When a linear slide overruns at its far end, two fixed buffers should meet something solid on the moving ball nut, but the nut's round flange, 40 mm across, covers only half of each. One of these parts on each side of the flange gives a buffer its target. From the screw's axis, the flange has two M4 screws on that side at 13.9 mm across and 8 mm above and below; the buffer is 10 mm in diameter with a 6 mm hole, centred 20.5 across and 2 up, and presses with 1,050 N. The 12 mm screw turns in the middle, a frame wall stands 24.5 across up to 10 mm below the axis, and a side panel runs 26.3 across. The yearly need is 2,000, for dry indoor machines.

A flat plate clamped under the nut's own two screws needs no fasteners of its own. I cut it by laser from 3 mm S235.

It runs from 9 to 25 mm off the axis, clear of the screw inside and 1.3 mm short of the panel outside, and so backs all but the last 0.5 mm of the buffer. About half of the 1,050 N lands beyond the flange's edge, some 3 mm out: 525 x 3 = 1,575 N mm. If only 13 mm of the plate's height resists, that is 1,575 / 19.5 = 81 MPa, far below yield.

The height is 25 mm, to take in both screws. A square lower corner would run into the frame's wall, so it has a 6 mm bevel. Turned over, the same piece fits the other side of the nut. The upper corner gets a bevel too: the plate is then symmetrical, and can't be fitted upside down.

CAD program (CadQuery, mm):

```python
"""Striker."""

import math
import cadquery as cq

M4_CLEAR = 4.5  # clearance hole
NUT_PCD = 32
NUT_HOLE_ANGLE = 30
NUT_SCREW_Y, NUT_SCREW_DZ = (NUT_PCD / 2 * f(math.radians(NUT_HOLE_ANGLE)) for f in (math.cos, math.sin))
STRIKER_IN, STRIKER_OUT, STRIKER_H, STRIKER_T, STRIKER_R = 9, 25, 25, 3, 1
STRIKER_BEVEL = 6  # clears the base's wall

STRIKER_SECTION = [
    (STRIKER_OUT, STRIKER_H / 2 - STRIKER_BEVEL),
    (STRIKER_OUT - STRIKER_BEVEL, STRIKER_H / 2),
    (STRIKER_IN, STRIKER_H / 2),
    (STRIKER_IN, -STRIKER_H / 2),
    (STRIKER_OUT - STRIKER_BEVEL, -STRIKER_H / 2),
    (STRIKER_OUT, -STRIKER_H / 2 + STRIKER_BEVEL),
]

striker = (
    cq.Workplane("YZ")
    .polyline(STRIKER_SECTION)
    .close()
    .extrude(STRIKER_T)
    .edges("|X")
    .fillet(STRIKER_R)
    .faces(">X")
    .workplane(origin=(0, 0, 0))
    .pushPoints([(NUT_SCREW_Y, way * NUT_SCREW_DZ) for way in (-1, 1)])
    .hole(M4_CLEAR)
)

result = striker
```
